A clear cover glass lies over the balance's screen, in a recess of the ABS housing. We need the layer between them. It holds the glass, keeps spills out and hides what is behind. It has 0.3 mm of height.

Datum: middle of the housing's upper edge; x across, y down the face, in mm.

- **Glass:** y 8.95 to 109.55, 195.1 wide at the top and 201.6 at the bottom, where it bows out 5.5.
- **Screen:** a 155 x 86 block, centre y 57, passes through to the glass. The housing's opening is 156.8 x 87.8.
- **Hand sensors:** at x ±89, y 24, upright slots of 17 x 6.5 in the housing. A 1.8 bar across each parts the infrared emitter from its detector.
- **Lamps:** 4.5 holes at x ±89, y 56.

The glass carries the 170 g display. Water and 70% ethanol are wiped over the face, at 10 to 30 °C. 4,000 a year.

One die-cut piece of black PET film, 0.3 mm thick with soft adhesive on both faces, can bond, seal and hide at once.

It is a closed frame with the glass's own outline, so there is no joint where a spill could creep in. The narrowest band is above the screen and still 4.65 mm wide.

The load is small: glass and display weigh (0.057 + 0.17) x 9.81 = 2.2 N, on some 7,000 mm² of film. Heat matters more. For 10 K the ABS grows by 100 x 0.00007 x 10 = 0.07 mm more than the glass on each side, and soft adhesive gives by that much.

The screen window is 155.8 x 86.8 mm. It clears the screen's block by 0.4 mm and covers the edge of the housing's opening by 0.5 mm, so the edge can't be seen. Sensor slots and lamp holes overlap theirs by 0.5 mm too. The 1.8 mm bar continues across each sensor slot, and keeps emitter and detector apart up to the glass.

CAD program (OpenSCAD, mm):

```openscad
// Bonding mask. A closed frame, which carries and seals the glass all round.
// The origin is the middle of the housing's upper edge, but y points up the face here, so places down the face are negative.

$fn = 96;

TERM_REAR = 198;
TERM_FRONT = 204.5;
TERM_SIDE = 111;
TERM_BOW = 5.5;
BEZEL = 1;
GLASS_GAP = 0.45;
MASK_T = 0.3;
BROW = 7.5;  // the housing itself shows above the glass, which is set in this much further there
SCREEN_W = 155;
SCREEN_H = 86;
SCREEN_Y = -57;
EYE_X = 89;
EYE_Y = -24;
EYE_W = 5.5;
EYE_L = 16;
DOT_Y = -56;
DOT_D = 3.5;
BAFFLE_T = 1.8;
SIDES = [-1, 1];
eps = 0.01;

// An outline with straight sides and a bowed front.
module trapezoid(front, rear, y_front, y_rear, bow_front, corner) {
    r = (pow(front / 2, 2) + pow(bow_front, 2)) / (2 * bow_front);
    half = asin(front / 2 / r);
    steps = 64;
    bow = [for (i = [0:steps])
        let (a = half * (2 * i / steps - 1))
        [r * sin(a), y_front - bow_front + r * (1 - cos(a))]];
    offset(r = corner) offset(delta = -corner)
        polygon(concat(bow, [[rear / 2, y_rear], [-rear / 2, y_rear]]));
}

// The housing's outline, drawn in all round, and further at the rear, which is its upper edge.
module terminal_plan(inset = 0, rear = 0) {
    narrow = 2 * inset;
    trapezoid(TERM_FRONT - narrow, TERM_REAR - narrow, inset - TERM_SIDE, -inset - rear,
              TERM_BOW, max(2.4 - inset, 0.8));
}

module face_windows() {
    translate([0, SCREEN_Y])
        offset(r = 0.5)
            square([SCREEN_W + 0.8 - 2 * 0.5, SCREEN_H + 0.8 - 2 * 0.5], center = true);
    for (s = SIDES) {
        translate([s * EYE_X, EYE_Y])
            difference() {
                hull()
                    for (e = SIDES)
                        translate([0, e * (EYE_L - EYE_W) / 2]) circle(d = EYE_W);
                square([EYE_W + 2 * eps, BAFFLE_T], center = true);
            }
        translate([s * EYE_X, DOT_Y]) circle(d = DOT_D);
    }
}

linear_extrude(height = MASK_T)
    difference() {
        terminal_plan(BEZEL + GLASS_GAP, rear = BROW);
        face_windows();
    }
```
